- Two of these stand on a hot plasticising barrel and carry the sheet guard that keeps hands off it.
- Datum: the barrel's axis.
- Barrel: a flat 22 mm across, 74 mm above the axis, with an M10 thread 18 mm deep.
- Guard: its underside is 150 mm above the axis. It is 2 mm thick and has a 6.6 mm hole over each post for an M6 x 12 screw.
- Room: heater bands on the barrel leave one post a gap of 50 mm lengthwise, and the other more. The posts stand 745 mm apart along the barrel.
- Load: the guard weighs about 10 kg, shared by both posts.
- The barrel reaches 300 °C. As little heat as possible should pass into the guard.
- Quantity: 240 a year.

The post has to hold a light guard while passing little heat from a 300 °C barrel. That decides the material. Stainless steel conducts about a third as well as mild steel. Over 76 mm and a difference of 250 K, a 20 mm post passes 0.016 × 314 / 76 × 250 = 17 W; mild steel would pass about 50 W.

I choose grade 303 because it turns freely, and all but the two flats named below is lathe work. It needs no coating that could burn off.

The length of 76 mm spans from the barrel's flat to the guard. The 20 mm diameter sits inside the 22 mm flat and leaves at least 15 mm to the nearest heater band.

An M10 stud 14 mm long screws into the barrel, up to a square shoulder. An M6 thread 14 mm deep in the top takes the guard's screw, which reaches 10 mm in.

The guard has to give way to the barrel's growth. Between the posts the hot barrel grows by 745 × 280 × 0.000012 = 2.5 mm, and the guard at 50 °C by only 745 × 30 × 0.000016 = 0.4 mm. Two round 6.6 mm holes would give way by 1.2 mm at the very most, so at least 0.9 mm would be left to tilt the posts and strain their studs. I therefore ask the guard's designer to make its hole over one post a slot 6.6 mm wide and 12 mm long, lengthwise. It lets the screw move 3 mm either way. The screw there is only nipped up, and held with heat-resistant threadlocker.

The post has two flats 17 mm across and 10 mm long, starting 5 mm below the top. Were it round all over, no spanner could tighten it to its shoulder, and it might turn out of the barrel with the guard's screw. They are its only milling. The guard's sides hang down past the barrel and keep a spanner off the flats, so the post is tightened before the guard goes on, and harder than the guard's locked screw needs to come undone.

The model, in FreeCAD:

```python
"""Guard post. z = 0 is its shoulder on the barrel's flat, 74 above the barrel's axis; +z points to the guard."""

import FreeCAD as App
import Part
from FreeCAD import Vector

Z = Vector(0, 0, 1)


def stud(size, length, pitch):
    """The start of a turned profile: a threaded end with chamfer and relief, up to a shoulder at 0."""
    core = size - round(1.5 * pitch, 1)
    return [(-length, core), ((size - core) / 2 - length, size), (-2 * pitch, size), (-2 * pitch, core), (0, core)]


def turned(profile):
    """A solid of revolution about z through (position, diameter)."""
    rows = [(profile[0][0], 0), *profile, (profile[-1][0], 0)]
    corners = [Vector(d / 2, 0, at) for at, d in rows]
    face = Part.Face(Part.makePolygon(corners + corners[:1]))
    return face.revolve(Vector(0, 0, 0), Z, 360)


SKIN_T = 2
BARREL_D = 150
GUARD_TOP = 152
POST_SEAT = BARREL_D / 2 - 1
GUARD_POST = [*stud(10, 14, 1.5), (0, 20), (GUARD_TOP - SKIN_T - POST_SEAT, 20)]
FLATS, FLATS_L, FLATS_DOWN = 17, 10, 5  # for a spanner: size across, length, distance below the top

top, _ = GUARD_POST[-1]
post = turned(GUARD_POST)
post = post.cut(Part.makeCylinder(6 / 2, 14, Vector(0, 0, top - 14)))
for y in (FLATS / 2, -FLATS / 2 - 20):
    post = post.cut(Part.makeBox(20, 20, FLATS_L, Vector(-10, y, top - FLATS_DOWN - FLATS_L)))

result = post
Part.show(result)
```
